Spray nozzles hang below a drone's motors on thin rods, and the rods hit crops, crates and van doors. Design the link between each rod and its mount. It should give way to a knock from any side, then bring the rod back upright.

Measure downward from the mount's shoulder:
- The mount ends in a solid spigot, 12 mm in diameter, from 0 to 22 mm.
- The rod is a 12 mm aluminium tube that starts at 29 mm.
- Both have a 3.1 mm cross hole, at 10 mm on the spigot and at 45 mm on the rod, in line with each other.
- The nozzle's fan must keep its direction, so the rod may not turn or drop off.
- A hose passes near: 25 mm diameter is free.
- Rod and nozzle weigh less than 0.1 kg.
- Chemicals, sun and frost are normal.

Four go on each aircraft, 1,600 a year.

A plain length of silicone tube can do the whole job: it bends to every side, springs back, and stays soft in frost. I cut it 57 mm long from tube extruded to size, as the bore it needs is not a stock one.

That length covers the 22 mm spigot, the 7 mm gap and 28 mm of the rod. The gap is where it bends, so the ends of spigot and rod don't lever on each other at once.

The bore is 11.6 mm, 0.4 mm under the rod and spigot, so it grips both. An outside diameter of 18 mm gives a 3.2 mm wall, which holds the light rod upright and stays clear of the hose.

Grip alone would let the nozzle creep round. Two cross holes, at 10 and 45 mm from the top, therefore line up with those in spigot and rod, and take 3 mm pins. They are 2.7 mm wide, so the silicone holds the pins. A cable tie over each keeps it in.

The part in build123d (millimetres):

```python
"""Rod joint. z = 0 is its lower end and z runs up, so the mount's shoulder lies at z = 57.

PAD_Z and JOINT_TIES are heights from the arm's axis, which lies 39 mm above the shoulder.
"""

from build123d import *

PAD_Z = -19
MOUNT_H = 20
JOINT_D, JOINT_BORE, JOINT_L = 18, 11.6, 57
JOINT_TIES = (-49, -84)
JOINT_PIN_GRIP = 2.7
JOINT_Z = PAD_Z - MOUNT_H - JOINT_L
UP = (Align.CENTER, Align.CENTER, Align.MIN)


def tube(outside, bore, length):
    with BuildPart() as part:
        Cylinder(outside / 2, length, align=UP)
        Cylinder(bore / 2, length, align=UP, mode=Mode.SUBTRACT)
    return part.part


with BuildPart() as part:
    add(tube(JOINT_D, JOINT_BORE, JOINT_L))
    with Locations(*[Pos(0, 0, z - JOINT_Z) * Rot(90, 0, 0) for z in JOINT_TIES]):
        Hole(JOINT_PIN_GRIP / 2)

result = part.part
```
